On a fixed 1.5 mm steel pin in a small servo, this pinion carries a moulded acetal wheel 1.2 mm thick and passes its torque, 23 mN m at stall, to a brass wheel. Taking the acetal wheel's underside as zero, the brass wheel's teeth lie from 1.6 to 2.8 mm; it has 46 teeth of module 0.3, 20°, shifted in by 0.4 module, at 8.55 mm centres. A thrust pad sits 0.05 mm below zero and the next gear on the pin begins at 3.2 mm. The pair turns in grease at up to 4,270 rpm, and 20,000 are needed a year.

Centres of 8.55 mm leave 11 teeth for the pinion. Unshifted, so few would be undercut; moved out by 0.4 module they are not, and 0.6 mm of steel stays between the tooth roots and the bore.

The tooth load is 23 mN m / 1.65 mm = 14 N, against brass. Heat-treated 42CrMo4 is hard enough for that and can still be hobbed, so nothing has to be ground after hardening.

The teeth run through the whole length of 3.15 mm. Under the acetal wheel they are only turned down from 4.14 to 3.7 mm, which leaves a spline for the wheel and a shoulder for it to seat against. One hobbing pass thus makes both the gear and the drive. The bore is reamed to 1.52 mm to run on the pin, and the length leaves 0.05 mm to the next gear.

CAD program (CadQuery, mm):

```python
"""Gear 1 pinion."""

import math
import cadquery as cq


class Gear:
    def __init__(self, module, teeth, shift, backlash=0.01, round_root=0):
        self.module = module
        self.teeth = teeth
        self.shift = shift
        self.backlash = backlash
        self.round_root = round_root


DECK_Z = 15.2
PRESSURE_ANGLE = 20
PINION_1 = Gear(0.3, 11, 0.4)


def tip_d(gear):
    return gear.module * (gear.teeth + 2 + 2 * gear.shift)


def root_d(gear):
    return gear.module * (gear.teeth - 2.5 + 2 * gear.shift)


END_PLAY = 0.05
GEAR_GAP = 0.4
WELL_DEPTH, THRUST_H = 0.4, 0.15  # gear 1 lies in a well in the deck, on a pad
WHEEL_1_W = 1.2
WHEEL_2_W = 1.2
WELL_Z = DECK_Z - WELL_DEPTH
WHEEL_1_Z = WELL_Z + THRUST_H + END_PLAY
WHEEL_2_Z = WHEEL_1_Z + WHEEL_1_W + GEAR_GAP
OUTPUT_Z = WHEEL_2_Z + WHEEL_2_W + GEAR_GAP
PINION_1_H = OUTPUT_Z - END_PLAY - WHEEL_1_Z
SEAT_1_D = 3.7
PIN_D = 1.5
GEAR_PLAY = 0.02


def polar(radius, angle):
    return radius * math.cos(angle), radius * math.sin(angle)


def teeth(gear):
    """Outline of an involute gear with a tooth on +x."""
    pressure = math.radians(PRESSURE_ANGLE)
    pitch = gear.module * gear.teeth / 2
    base, root, tip = pitch * math.cos(pressure), root_d(gear) / 2, tip_d(gear) / 2
    thick = gear.module * (math.pi / 2 + 2 * gear.shift * math.tan(pressure)) - gear.backlash

    def half(radius):
        roll = math.acos(min(base / radius, 1))
        return thick / (2 * pitch) + math.tan(pressure) - pressure - math.tan(roll) + roll

    foot = root + gear.round_root
    radii = [foot + (tip - foot) * k / 4 for k in range(5)]
    step = 2 * math.pi / gear.teeth
    outline = cq.Workplane("XY").moveTo(*polar(foot, -half(foot)))
    for k in range(gear.teeth):
        a = k * step
        outline = (
            outline
            .spline([polar(r, a - half(r)) for r in radii[1:]], includeCurrent=True)
            .threePointArc(polar(tip, a), polar(tip, a + half(tip)))
            .spline([polar(r, a + half(r)) for r in radii[-2::-1]], includeCurrent=True)
            .threePointArc(polar(root, a + step / 2), polar(foot, a + step - half(foot)))
        )
    return outline.close()


# the teeth are turned down to a spline for the wheel
turning = cq.Workplane("XY").circle(tip_d(PINION_1)).circle(SEAT_1_D / 2).extrude(WHEEL_1_W)

pinion = (
    teeth(PINION_1)
    .extrude(PINION_1_H)
    .cut(turning)
    .faces(">Z")
    .workplane(origin=(0, 0, 0))
    .hole(PIN_D + GEAR_PLAY)
)

result = pinion
```
